- A bundle of robot cables, 13 mm thick, passes through a hollow aluminium trunnion at the elbow. This piece keeps it off the metal.
- The bundle bends in from the outer end, winds and unwinds with the joint by ±130° from mid range, and slides as it does so.
- The trunnion, from its inner end outward: a 1.5 mm × 45° chamfer, a 42 mm bore, a 2 mm × 45° chamfer, then a shoulder 13 mm from the inner end. Beyond the shoulder the bore is 62 mm.
- The piece goes in from the 62 mm side. There is free space past the inner end.
- It must not work loose at 5 to 40 °C, though plastics shrink more than aluminium in the cold.
- Yearly need: 500.

Cables slide here all day, so the piece is acetal, which is slippery and wears well. At 500 a year it is turned from tube, with no mould.

A 50 mm collar, 3 mm thick, rests on the trunnion's shoulder. The sleeve is 42.08 mm across, a light press in the 42 mm bore. Its 36 mm bore leaves the 13 mm bundle room to move. Both mouths are flared, so no sharp edge meets a cable.

A press fit alone could loosen in the cold. So a barb, 0.3 mm high, runs round the sleeve near its end and snaps into the trunnion's inner chamfer. On the way in, the sleeve is squeezed by 0.34 mm on a radius of 21 mm, or 1.6%, which acetal stands. The sleeve is 15 mm long and ends 2 mm past the metal, so the cables turn off on plastic.

The part in build123d (millimetres):

```python
"""J3 liner, at the elbow. z = 0 is the trunnion's shoulder, under the collar; the trunnion's inner end lies at z = -13."""

from build123d import *

def turned(profile, place=Location()):
    """A solid of revolution from (radius, z) points."""
    return Solid.revolve(Face(Wire.make_polygon([(r, 0, z) for r, z in profile])), 360, Axis.Z).moved(place)


BEARING_32 = (60, 78, 10)
LINER_COLLAR, J1_COLLAR = 3, 56
BEARING_25 = (50, 65, 7)
J4_COLLAR = 32
LINER_D, LINER_BORE = 24, 20  # of the wrist liner, not of this one
FLOAT = 1  # spare length of the J4 liner's journal
BEARING_LINER = (17, 23, 4)  # a 6703, which carries the rear end of the J4 liner; this one has no bearing
J4_LIP_T = 1


def liner_profile(collar, outside, bore, length, journal=0, barb=0):
    """A cable liner hangs down from the underside of its collar; both mouths are flared."""
    end, step = (journal or outside) / 2, BEARING_LINER[2] + J4_LIP_T + 2 + FLOAT - length
    flare, catch = round((end - bore / 2) / 2.5, 1), LINER_CATCH - length
    return [(bore / 2 + 1.5, LINER_COLLAR), (collar / 2, LINER_COLLAR), (collar / 2, 0), (outside / 2, 0), *[(outside / 2, step), (end, step)] * bool(journal),
            *[(end, catch), (end + barb, catch - barb)] * bool(barb),
            (end, flare / 2 - length), (end - flare / 2, -length), (bore / 2 + flare, -length), (bore / 2, flare - length), (bore / 2, LINER_COLLAR - 1.5)]


LINER_PRESS = 0.08
LINER_BARB, LINER_CATCH = 0.3, 3.3  # a barb all round snaps into the chamfer at a trunnion's inner end: its height, and its foot from the liner's end
LINERS = {"J1": (J1_COLLAR + LINER_PRESS, 34, 30, 80),  # collar, outside, bore, length, journal, barb
          "J2": (60, BEARING_32[0] - 8 + LINER_PRESS, 46, 18, 0, LINER_BARB), "J3": (50, BEARING_25[0] - 8 + LINER_PRESS, 36, 15, 0, LINER_BARB),
          "J4": (J4_COLLAR + LINER_PRESS, 18, 15, 166, BEARING_LINER[0] - 0.06), "Wrist": (44, LINER_D + LINER_PRESS, LINER_BORE, 86)}
axis = "J3"

with BuildPart() as tube:
    add(turned(liner_profile(*LINERS[axis])))

result = tube.part
```
